- Underside of a toy car's body; most of what the body holds is mounted on it.
- Datum: nose, middle, upper seam; (across, back), f up, mm.
- Neck: 12 round along the seam, to 14 back. Its key is 2.6 thick at 9 back, 12.2 high about the seam, from −8.5 to 10.5 across; 0.76 N m.
- Either side of the neck, stay above a 45° line that falls backward from f −2.
- Wheel axles: 4 mm at 104 back, f −30.5; hubs at ±46.5; 60 N at ±63.
- Pack 14.6 x 53 and plug 6.9 x 25 x 7.4, changed from below; two 1.6 mm leads rise from the plug to the circuit board. Door: three side tabs, M2.5 screw at (−19.5,58).
- Circuit board underside f −3: screws (±19,50.5), (±19,77.5).
- Slide switch (−22.5,37.5), screws 15 apart. Speaker 23 across, (0,106).
- Side lenses 10 high, 19–69.5 back, 3 below the seam; the lids' rims reach down to them. LED boards 38 x 11 x 1, at (±28,44).
- Lids screwed from below: (±16,15), (±30.5,78.6), (±30,117).
- 100,000 yearly.

One open ABS tub with 1.6 mm walls takes everything but the wheels, the pack and its door from above, so the body is filled in one direction and then closed.

- Each axle has two bearings, a rib 23.7 mm from the middle and a boss out to 46.3. With 60 N on the tyre, that spread keeps the boss's load near 117 N, about 7 MPa. Side cores form the bores.
- The pack and its plug lie side by side in a bay 27 x 56 mm that opens downward. Its roof stays below the circuit board, so the two share one length of body.
- The door's screw goes into a metal insert, pressed in from inside against a shoulder. Tightening the screw pulls it home instead of out.
- Ribs journal the neck on both sides of its key, and pads under the wings take the torque.
- The nose is cut away at 42° for the given line, leaving only a round chin under the neck.
- LED boards drop into slots, and the speaker into a ring over sound holes, without screws. A lid keeps the boards down, and the speaker is glued in.

CAD program (CadQuery, mm):

```python
"""Tray."""

import math
import cadquery as cq

WALL = 1.6
RIB = 1.2
CORNER = WALL / 2
ROOT_R = 0.5
DRAFT, BORE_DRAFT = 1, 0.6
SHUT_DRAFT = 3  # on edges along which the mould's halves meet
GATE_ROOM = 0.6  # for the stub that a gate leaves
RUN = 0.2  # running clearance on the diameter of moulded bores
GAP = 0.2  # end float, and the gap between mouldings that only pass each other
SCREW_CLEAR = 2.9
SMALL_PILOT = 1.8
SMALL_BOSS_D = 4.6
WELL_D, WELL_BOSS_D = 5.6, 8  # the recess of a shell screw, and the boss round it
AXLE_S, AXLE_F = 104, -30.5  # body axle
BODY_HUB = 46.5
AXLE_D = 4
AXLE_L = 42
AXLE_GRIP = 19
PRESS = 0.06


def polar(at, reach, angle):
    return (at[0] + reach * math.cos(math.radians(angle)), at[1] + reach * math.sin(math.radians(angle)))


def heading(a, b):
    return math.degrees(math.atan2(b[1] - a[1], b[0] - a[0]))


def pair(*spots):
    """These places and their twins on the other side."""
    return [(side * x, *rest) for x, *rest in spots for side in (1, -1)]


NECK_D = 12
NECK_WINGS, NECK_KEY_AT, NECK_KEY_T, NECK_END = (-8.5, 10.5), 9, 2.6, 14  # the key fits one way only; from the nose
BELLY, HOUSING_DEPTH = -25, -38.5
CHASSIS = [(10, 0), (35, 10), (35, 50), (37, 55), (33, 75), (27.4, 76), (27.4, 92)]
HOUSING = [(19, 87), (25, 82), (37, 82), (44.5, 91), (44.5, 115), (37, 128), (22, 127), (17, 129)]
RAMP_F, RAMP_ANGLE = -1.4, 42  # under the nose, to stay above the 45 degree line from f -2
BODY_SCREWS = pair((30.5, 78.6), (30, 117))
NOSE_SCREWS = pair((16, 15))
WAIST_BOSS = -14
SCREW_FLOOR = 2
BAY_S, BAY_W, BAY_L, BAY_TOP, LEDGE = 56, 27, 56, -7.4, 1.6
DOOR_T = 2.2
DOOR_SCREW = (-19.5, 58)
DOOR_TABS = (33, 57, 71)
TAB_W = 6
TAB_L = 2
CAPTIVE_NECK_L = 4.6
INSERT_D, INSERT_L, INSERT_F, CAPTIVE_CLEAR = 3.5, 4, BELLY + CAPTIVE_NECK_L + GAP, 2.7
HOUSING_GROOVE = (41.1, 121.6)
SWITCH = (-22.5, 37.5)
SWITCH_HOLES = 15
SWITCH_F = -18.5
BOARD_S = 62.5
BOARD_F = -3
BOARD_HOLES = pair((19, -12), (19, 15))
SPEAKER_S = 106
SPEAKER_D = 23
SEAT_H = 2.4
AXLE_RIB = BODY_HUB + AXLE_GRIP - AXLE_L
LENS_S = (19, 69.5)
LENS_H = 10
LENS_BAND = 3
LENS_TAB = 2.5
LAMP_X, LAMP_S, LAMP_L, LAMP_W, LAMP_T = 28, 44, 38, 11, 1  # LED boards
CELL_D = 14.6
CELL_X = -4
COUPLER_X = 9.1
COUPLER_L = 25
SUPPLY_WIRE = 1.6
SLOPE, LEAN = math.tan(math.radians(DRAFT)), math.tan(math.radians(SHUT_DRAFT))


def whole(half):
    """A symmetric outline, anticlockwise, from the corners of its right half."""
    return [*half, *((-x, y) for x, y in reversed(half))]


def inset(corners, by):
    """An anticlockwise outline with all its sides moved inward."""
    moved = []
    for a, b, c in zip(corners[-1:] + corners[:-1], corners, corners[1:] + corners[:1]):
        turn = (heading(b, c) - heading(a, b) + 180) % 360 - 180
        moved.append(polar(b, by / math.cos(math.radians(turn / 2)), heading(a, b) + 90 + turn / 2))
    return moved


def tapered(corners, *levels):
    """A solid with flat sides, through an outline that is set in at each level: (z, inset)."""
    rings = [cq.Wire.makePolygon([cq.Vector(x, y, z) for x, y in inset(corners, by)], close=True) for z, by in levels]
    return cq.Workplane(obj=cq.Solid.makeLoft(rings, True))


def drafted(corners, root, tip, by=0):
    """An outline drawn out from root to tip with draft."""
    return tapered(corners, (root, by), (tip, by + abs(tip - root) * SLOPE))


def oblong(x0, y0, x1, y1):
    (x0, x1), (y0, y1) = sorted((x0, x1)), sorted((y0, y1))
    return [(x0, y0), (x1, y0), (x1, y1), (x0, y1)]


def posts(spots, d, root, tip, draft=DRAFT):
    """Round bosses from root to tip, d across at the tip."""
    height, way = abs(tip - root), cq.Vector(0, 0, 1 if tip > root else -1)
    grown = d / 2 + height * math.tan(math.radians(draft))
    start = cq.Vector(0, 0, root)
    if draft:
        post = cq.Solid.makeCone(grown, d / 2, height, start, way)
    else:
        post = cq.Solid.makeCylinder(d / 2, height, start, way)
    return cq.Workplane("XY").newObject([post.moved(cq.Location(cq.Vector(x, y, 0))) for x, y in spots])


def holes(spots, d, mouth, floor, draft=0):
    """Cores of holes from mouth to floor, d across at the floor."""
    return posts(spots, d, mouth, floor, draft)


def pilots(spots, d, mouth, floor):
    """Holes for tapping screws, d across at the mouth, with a little draft."""
    return holes(spots, d - 2 * abs(floor - mouth) * math.tan(math.radians(BORE_DRAFT)), mouth, floor, BORE_DRAFT)


def lead_ins(spots, d, mouth, way, size=0.4):
    """Chamfers at the mouths of holes that run that way."""
    return posts(spots, d - 0.2, mouth, mouth + way * (size + 0.1), 45)


def sharp_edges(solid, least=40):
    """The edges at which a solid's skin turns outward by so many degrees or more."""
    found = []
    for edge in solid.Edges():
        middle = edge.positionAt(0.5)
        a, b = [face.normalAt(middle) for face in solid.Faces() if any(edge.isSame(other) for other in face.Edges())]
        # Beside an edge that turns outward there is air
        if math.degrees(a.getAngle(b)) > least and not solid.isInside(middle + (a - b) * 0.01):
            found.append(edge)
    return found


def rounded(room, mouth, radius=CORNER, least=40):
    """A room to be cut out, with its corners rounded, all but those of its mouth at that z."""
    edges = [edge for edge in sharp_edges(room.solids().val(), least) if abs(edge.Center().z - mouth) > 0.01]
    return room.newObject(edges).fillet(radius)


def rooted(rib, level, radius=ROOT_R):
    """A rib or boss with a fillet round its root, where it stands on a floor at that z."""
    floor = cq.Workplane("XY", origin=(0, 0, level)).rect(400, 400).extrude(-20)
    root = cq.selectors.BoxSelector((-150, -150, level - 0.01), (150, 150, level + 0.01))
    return rib.union(floor).edges(root).fillet(radius).cut(floor)


def neck_round(d, start, end):
    return cq.Workplane("XZ", origin=(0, start, 0)).circle(d / 2).extrude(start - end)


def under_nose(by=0):
    """The space under the ramp of the nose."""
    way = cq.Vector(0, -math.sin(math.radians(RAMP_ANGLE)), -math.cos(math.radians(RAMP_ANGLE)))
    ramp = cq.Plane(cq.Vector(0, 0, RAMP_F) - way * by, cq.Vector(1, 0, 0), way)
    return cq.Workplane(ramp).rect(400, 400).extrude(50)


def neck_boss(by=0):
    """The round chin under the neck."""
    return neck_round(NECK_D + 2 * (WALL + 1 - by), -1, NECK_END + 2).intersect(drafted(oblong(-20, by, 20, 30), 0, -12))


def tray_body(by=0, soft=False):
    """The tray's bulk, set in all round, with rounded corners if soft."""
    chassis = tapered(whole(CHASSIS), (0, by), (BELLY + 2.5 + by / 2, by + 0.4), (BELLY + by, by + 2.9 - by / 2)).cut(under_nose(by))
    housing = tapered(whole(HOUSING), (0, by), (HOUSING_DEPTH + 4.5 + by / 2, by + 0.6), (HOUSING_DEPTH + by, by + 4.2 - by / 2))
    if soft:
        chassis, housing = rounded(chassis, 0, least=44), rounded(housing, 0, least=44)
    return chassis.union(housing).union(neck_boss(by))


def neck_seat(floor):
    """Ribs that journal the neck on both sides of its key, and the pads that clamp the key's wings. The long wing has room for its gate."""
    way, s0, s1 = math.copysign(1, floor), NECK_KEY_AT - 1, NECK_KEY_AT + NECK_KEY_T + 1
    left, right = NECK_WINGS[0], NECK_WINGS[1] + GATE_ROOM
    ribs = [oblong(left - 2, s, right + 2, s + WALL) for s in (NECK_KEY_AT - WALL - 0.05, NECK_KEY_AT + NECK_KEY_T + 0.05)]
    ribs += [oblong(end + side * 0.1, s0, end + side * 1.7, s1) for end, side in ((left, -1), (right, 1))]
    solids = [drafted(rib, floor, 0, -abs(floor) * SLOPE / 2) for rib in ribs]
    return solids + [drafted(oblong(wing - side * 2.2, s0, end + side * 0.5, s1), floor, way * (NECK_D / 2 - 1), -0.1) for wing, end, side in zip(NECK_WINGS, (left, right), (-1, 1))]


def neck_room(way):
    key = drafted(oblong(NECK_WINGS[0], NECK_KEY_AT, NECK_WINGS[1] + GATE_ROOM, NECK_KEY_AT + NECK_KEY_T), 0, way * (NECK_D / 2 + 0.08), -0.05)
    return neck_round(NECK_D + 0.04, -1, NECK_END + 0.2).union(key)


BAY = oblong(-BAY_W / 2, BAY_S - BAY_L / 2, BAY_W / 2, BAY_S + BAY_L / 2)
BOARD_POSTS = [(x, BOARD_S + s) for x, s in BOARD_HOLES]
SWITCH_SCREWS = [(SWITCH[0], SWITCH[1] + way * SWITCH_HOLES / 2) for way in (1, -1)]
BAY_WIRES = (COUPLER_X + 1.6, BAY_S - BAY_L / 2 + 4.6)
DOOR_EDGE, DOOR_SEAT = BAY_W / 2 + LEDGE, BELLY + DOOR_T


def door_outline(by=0):
    """The door's outline with its screw lug."""
    x, s, lug = DOOR_EDGE, BAY_L / 2 + LEDGE, 4
    return inset([(-x, BAY_S - s), (x, BAY_S - s), (x, BAY_S + s), (-x, BAY_S + s), (-x, DOOR_SCREW[1] + lug + 1),
                  (DOOR_SCREW[0] - lug, DOOR_SCREW[1] + lug), (DOOR_SCREW[0] - lug, DOOR_SCREW[1] - lug), (-x, DOOR_SCREW[1] - lug - 1)], by)


def lens_window(side, reach=40):
    """A notch in the tray's flank, whose ends lean; the lens's tabs lie behind them."""
    depth = LENS_BAND + LENS_H
    flare, (s0, s1) = depth * LEAN, (LENS_S[0] - 0.05, LENS_S[1] + 0.05)
    ends = cq.Workplane("YZ").polyline([(s0 - flare, 0), (s0, -depth), (s1, -depth), (s1 + flare, 0)]).close().extrude(100, both=True)
    return ends.intersect(drafted(oblong(side * 30, 0, side * reach, AXLE_S), 0, -depth, -0.3))


def tab_windows():
    return [oblong(BAY_W / 2 - 0.5, s - TAB_W / 2 - 0.3, DOOR_EDGE + TAB_L + 2, s + TAB_W / 2 + 0.3) for s in DOOR_TABS]


def make_tray():
    """The underside of the body."""
    floor, deep = BELLY + WALL, HOUSING_DEPTH + WALL
    core = tray_body(WALL / 2)  # what stands inside the tray ends within its walls
    tray = tray_body().cut(tray_body(WALL, soft=True))
    for solid in neck_seat(-14):
        tray = tray.union(core.intersect(solid))
    tray = tray.cut(neck_room(-1))

    # Battery bay with the door's recess, the boss of its insert, and the tab windows
    bay, ledge = drafted(BAY, floor - 0.5, BAY_TOP + WALL, -WALL), DOOR_SEAT + 1.4
    mouth = INSERT_F + INSERT_L + 0.4
    tray = (
        tray.union(core.intersect(rooted(bay, ledge)))
        .union(core.intersect(drafted(door_outline(), floor - 0.5, ledge, -2.2)))
        .union(posts([DOOR_SCREW], 2 * INSERT_D, floor, mouth))
        .cut(rounded(drafted(BAY, DOOR_SEAT, BAY_TOP), DOOR_SEAT))
        .cut(drafted(door_outline(-0.2), BELLY, DOOR_SEAT))
    )
    for window in tab_windows():
        tray = tray.cut(drafted(window, DOOR_SEAT + 2.4, DOOR_SEAT, -0.05))

    # The insert goes in from inside, and the door's screw draws it against a shoulder
    tray = (
        tray.cut(holes([DOOR_SCREW], INSERT_D - PRESS, mouth, INSERT_F))
        .cut(lead_ins([DOOR_SCREW], INSERT_D, mouth, -1))
        .cut(holes([DOOR_SCREW], CAPTIVE_CLEAR, DOOR_SEAT, INSERT_F, BORE_DRAFT))
        .cut(lead_ins([DOOR_SCREW], CAPTIVE_CLEAR, DOOR_SEAT, 1))
    )
    tray = tray.union(drafted(oblong(CELL_X + CELL_D / 2 + 0.3, BAY_S - 15, CELL_X + CELL_D / 2 + 1.7, BAY_S + 15), BAY_TOP, BAY_TOP - 10))
    for way in (1, -1):  # stops for the coupler
        s = BAY_S + way * (COUPLER_L / 2 + GAP)
        tray = tray.union(drafted(oblong(COUPLER_X - 1.8, s, COUPLER_X + 1.8, s + way * RIB), BAY_TOP, BAY_TOP - 2))
    tray = tray.cut(holes([BAY_WIRES], 2 * SUPPLY_WIRE + 0.8, BAY_TOP, BAY_TOP + WALL))

    # Board, switch and speaker
    grille = [(0, SPEAKER_S), *(polar((0, SPEAKER_S), r, 360 * k / n) for r, n in ((4, 6), (8, 12)) for k in range(n))]
    tray = (
        tray.union(posts(BOARD_POSTS, SMALL_BOSS_D, floor, BOARD_F))
        .cut(pilots(BOARD_POSTS, SMALL_PILOT, BOARD_F, BOARD_F - 17))
        .union(posts(SWITCH_SCREWS, SMALL_BOSS_D - 0.2, floor, SWITCH_F))
        .cut(pilots(SWITCH_SCREWS, SMALL_PILOT, SWITCH_F, BELLY + 1.1))
        .cut(drafted(oblong(SWITCH[0] - 1.8, SWITCH[1] - 3.3, SWITCH[0] + 1.8, SWITCH[1] + 3.3), BELLY, floor))
        .union(posts([(0, SPEAKER_S)], SPEAKER_D + 2.6, deep, deep + SEAT_H))
        .cut(holes([(0, SPEAKER_S)], SPEAKER_D + 0.2, deep + SEAT_H, deep))
        .cut(holes(grille, 1.8, HOUSING_DEPTH, deep))
    )

    for side in (1, -1):
        # Lens window with the posts behind the lens's tabs, and the slots of the LED board
        tray = tray.cut(lens_window(side))
        for s in (LENS_S[0] - LENS_TAB, LENS_S[1] + LENS_TAB - WALL):
            back = flank_x(s + WALL) - WALL - 1.65
            post = tapered(oblong(side * (back - 2.2), s, side * 40, s + WALL), (BELLY, BELLY * SLOPE), (-0.5, 0))
            post = post.cut(drafted(oblong(side * back, s - 2, side * 42, s + 3), 0, -LENS_BAND - LENS_H - 0.2, -0.1))
            tray = tray.union(core.intersect(post))
        for s, way in ((LAMP_S - LAMP_L / 2, -1), (LAMP_S + LAMP_L / 2, 1)):
            holder = drafted(oblong(side * (LAMP_X - 2.1), s - way * 1.5, side * (LAMP_X + LAMP_T + 2.1), s + way * 2.1), BELLY, -0.5, -0.15)
            tray = tray.union(core.intersect(holder))
        tray = tray.cut(drafted(oblong(side * LAMP_X, LAMP_S - LAMP_L / 2, side * (LAMP_X + LAMP_T), LAMP_S + LAMP_L / 2), 0, -LAMP_W - 1, -0.25))
        # Two bearings for each axle, bored by side cores
        rib = drafted(oblong(side * (AXLE_RIB + GAP), AXLE_S - 5, side * (AXLE_RIB + GAP + 2), AXLE_S + 5), deep, AXLE_F + 4.5)
        hub = cq.Solid.makeCone(AXLE_D / 2 + 1.7, AXLE_D / 2 + 1.5, 3, cq.Vector(side * (BODY_HUB - GAP - 3), AXLE_S, AXLE_F), cq.Vector(side, 0, 0))
        tray = tray.union(rooted(rib, deep)).union(cq.Workplane(obj=hub)).cut(axle_core(side))

    tray = tray.cut(holes(pair(HOUSING_GROOVE), 1.4, HOUSING_DEPTH, 0, DRAFT))
    tray = tray.union(posts(BODY_SCREWS[:2], WELL_BOSS_D - 0.4, 0, WAIST_BOSS))
    for spots, skin in ((BODY_SCREWS, HOUSING_DEPTH), (NOSE_SCREWS, BELLY)):
        for spot in spots:
            tray = tray.union(core.intersect(posts([spot], WELL_BOSS_D, skin, 0)))
        tray = tray.cut(holes(spots, WELL_D - 0.4, skin - 1, -SCREW_FLOOR, DRAFT))
        tray = tray.cut(holes(spots, SCREW_CLEAR, -SCREW_FLOOR, 0))
    return tray


def axle_core(side):
    r = (AXLE_D + RUN) / 2
    outline = [(AXLE_RIB - 0.5, 0), (AXLE_RIB - 0.5, r), (AXLE_RIB + 3, r), (BODY_HUB - 5, r + 0.04), (BODY_HUB + 1, r + 0.04), (BODY_HUB + 1, 0)]
    return (
        cq.Workplane("XY", origin=(0, AXLE_S, AXLE_F))
        .polyline([(side * x, y) for x, y in outline])
        .close()
        .revolve(360, (0, 0, 0), (1, 0, 0))
    )


def flank_x(s):
    """The tray's half width at the seam."""
    (x0, s0), (x1, s1) = next((a, b) for a, b in zip(CHASSIS, CHASSIS[1:]) if a[1] <= s <= b[1])
    return x0 + (x1 - x0) * (s - s0) / (s1 - s0)


result = make_tray()
```
